Five arms are welded round the foot of a table's column, and the most heavily loaded one pulls on the tube's wall with about 5.6 kN through its lower wall. We want a stiffener inside the tube that keeps it round there.

The column is a steel tube of 60 mm outside diameter with a 3 mm wall. From its lower end, the arms' lower walls lie between 4 and 5.5 mm up. The stiffener goes in from below, is welded round the tube's end and must not stand out below it. The welding jig has a centre pin that needs a 20 mm hole, and the column has to stay vented for the coating oven. The frame's other flat part is laser cut from 8 mm S355 sheet. We need 300 a year.

A plain disc does this: it ties the wall together all round, whichever arm pulls. It has to lie behind the arms' lower walls, which end 5.5 mm above the tube's end. A 4 mm disc set flush would stop where they begin. At 8 mm thick it reaches past them, and it can be cut from the same S355 sheet as the frame's other flat part, so no second material is bought.

The tube's bore is 54 mm. The disc is 53.6 mm, which leaves 0.2 mm all round: it drops in by hand, and the weld round the tube's end closes the gap. The 20 mm centre hole takes the jig's pin and lets hot air out of the column in the oven. Laser cutting finishes the part in one step.

CAD program (FreeCAD, mm):

```python
"""Foot disc."""

import FreeCAD as App
import Part
from FreeCAD import Vector

PLATE_T = 8
PLATE_VENT = 20  # centre hole: takes the welding jig's centre pin and vents the column
COLUMN_D = 60
COLUMN_WALL = 3
FOOT_PLAY = 0.4  # a disc let flush into the bore, behind the arms' lower walls, keeps the hub round
FOOT_D = COLUMN_D - 2 * COLUMN_WALL - FOOT_PLAY

disc = Part.makeCylinder(FOOT_D / 2, PLATE_T)
vent = Part.makeCylinder(PLATE_VENT / 2, PLATE_T)

result = disc.cut(vent)
Part.show(result)
```
